A robot's lower mast ends at hand height, and a slimmer pole goes on above it. One part joins them and holds the push handle. Datum: middle of the mast's top; −y faces the user, z up.
1. Mast: 120 × 60 mm, corners R24, with M8 threads on a 98 × 25 pattern.
2. Pole: 75 × 44 mm, foot at z = 42, centred at y = 8, with M5 threads on a 56 × 26 pattern.
3. Handlebar: 22.2 mm tube along x, axis at y = −23, z = 22, with cross holes for M5 at x = ±36. A user may push with 300 N on one grip, 155 mm from the middle. The bar must not turn.
4. A 61 mm wide camera needs room in front, between the bar's supports.
5. Seven cables, a bundle under 24 mm, pass up into the pole.
6. A plastic housing encloses it; its two M4 screws enter from behind at x = ±12, z = 28, at y = 32.
7. 150 a year.

Three sets of threads and a clamp have to line up in a small space, so I mill the part from one block of 6061-T6; a weldment would need machining afterward anyway.

A 10 mm flange matches the mast. On it stands a block 82 mm wide, just narrow enough for the M8 heads beside it in their counterbores. The pole's M5 screws go up from below, with heads sunk 6 mm so that the flange lies flat on the mast. A 24 mm hole under the pole's middle passes the cables.

In front the block splits into two lugs 63 mm apart, which leaves the camera its room. Each has a 22.4 mm bore, slit from its centre to the top. An M5 screw pinches it and passes through the bar, so the bar can't turn. With 300 N on one grip, the lugs, 72 mm between middles, see a couple of 300 × 155 / 72 = 646 N each, plus 150 N direct, which an M5 screw's preload exceeds several times. Two M4 threads at the back hold the housing.

CAD program (CadQuery, mm):

```python
"""Mast adapter."""

import cadquery as cq

PITCH = {3: 0.5, 4: 0.7, 5: 0.8, 6: 1, 8: 1.25}
TAP_DRILL = {3: 2.5, 4: 3.3, 5: 4.2, 6: 5, 8: 6.8}
CLEAR = {2.2: 2.6, 2.9: 3.4, 3: 3.4, 4: 4.5, 5: 5.5, 6: 6.6, 8: 9}
MAST_W = 120
MAST_D = 60
MAST_R = 24
MAST_PORTS = (98, 25)
POLE_Y = 8
POLE_PORTS = (56, 26)
ADAPTER_FLANGE, ADAPTER_H, RISER_W, RISER_FRONT, RISER_BACK, LUG_GAP, LOOM_D = 10, 42, 82, -38, 32, 63, 24
ADAPTER_BORES = ((10, 6), (14.5, 4.6))  # counterbores of the pole's and the mast's screws
BAR_AT = (-23, 22)
BAR_BORE = 22.4
BAR_SCREW_X = 36
BAR_TAP = 37
BAR_SLIT = 2.4
CONSOLE_SCREW = (12, 28)
CONSOLE_TAP = 9


def grid(size, centre=(0, 0)):
    """The four corners of a hole pattern."""
    return [(centre[0] + i * size[0] / 2, centre[1] + j * size[1] / 2) for j in (-1, 1) for i in (-1, 1)]


def mirrored(half):
    """A whole outline from its half at +x."""
    return [*half, *((-x, y) for x, y in reversed(half) if x)]


def tapped(part, points, d, depth):
    """A blind thread, with its tap drill three pitches deeper."""
    return (
        part.pushPoints(points)
        .hole(d, depth)
        .pushPoints(points)
        .hole(TAP_DRILL[d], depth + 3 * PITCH[d])
    )


def riser():
    """The block under the pole, with room for the camera between two lugs."""
    return (
        cq.Workplane("XY", origin=(0, 0, ADAPTER_FLANGE))
        .polyline(mirrored([(LUG_GAP / 2, BAR_AT[0]), (LUG_GAP / 2, RISER_FRONT), (RISER_W / 2, RISER_FRONT), (RISER_W / 2, RISER_BACK)]))
        .close()
        .extrude(ADAPTER_H - ADAPTER_FLANGE)
        .edges("|Z")
        .edges("not <Y")
        .fillet(6.5)
    )


adapter = (
    cq.Workplane("XY")
    .rect(MAST_W, MAST_D)
    .extrude(ADAPTER_FLANGE)
    .edges("|Z")
    .fillet(MAST_R)
    .union(riser())
)
adapter = adapter.cut(cq.Workplane("YZ").center(*BAR_AT).circle(BAR_BORE / 2).extrude(MAST_W / 2, both=True))
adapter = adapter.cut(  # slit lugs pinch the handlebar
    cq.Workplane("XY", origin=(0, BAR_AT[0] - BAR_SLIT / 2, BAR_AT[1]))
    .box(RISER_W, BAR_SLIT, ADAPTER_H, centered=(True, True, False))
)
adapter = (
    adapter.copyWorkplane(cq.Workplane("XY", origin=(0, 0, ADAPTER_H)))
    .pushPoints([(0, POLE_Y)])
    .hole(LOOM_D)
)
adapter = (
    adapter.copyWorkplane(cq.Workplane("XY"))
    .pushPoints(grid(POLE_PORTS, (0, POLE_Y)))
    .circle(ADAPTER_BORES[0][0] / 2)
    .cutBlind(ADAPTER_BORES[0][1])
    .pushPoints(grid(POLE_PORTS, (0, POLE_Y)))
    .circle(CLEAR[5] / 2)
    .cutBlind(ADAPTER_H)
)
adapter = (
    adapter.copyWorkplane(cq.Workplane("XY", origin=(0, 0, ADAPTER_FLANGE)))
    .pushPoints(grid(MAST_PORTS))
    .cboreHole(CLEAR[8], *ADAPTER_BORES[1], depth=ADAPTER_FLANGE)
)

bar_screws = [(s * BAR_SCREW_X, BAR_AT[1]) for s in (1, -1)]
adapter = (
    adapter.copyWorkplane(cq.Workplane("XZ", origin=(0, RISER_FRONT, 0)))
    .pushPoints(bar_screws)
    .hole(CLEAR[5], BAR_AT[0] - RISER_FRONT)
)
adapter = tapped(adapter, bar_screws, 5, BAR_TAP)

console_screws = [(CONSOLE_SCREW[1], s * CONSOLE_SCREW[0]) for s in (1, -1)]
adapter = adapter.copyWorkplane(cq.Workplane("ZX", origin=(0, RISER_BACK, 0)))
adapter = tapped(adapter, console_screws, 4, CONSOLE_TAP)

result = adapter
```
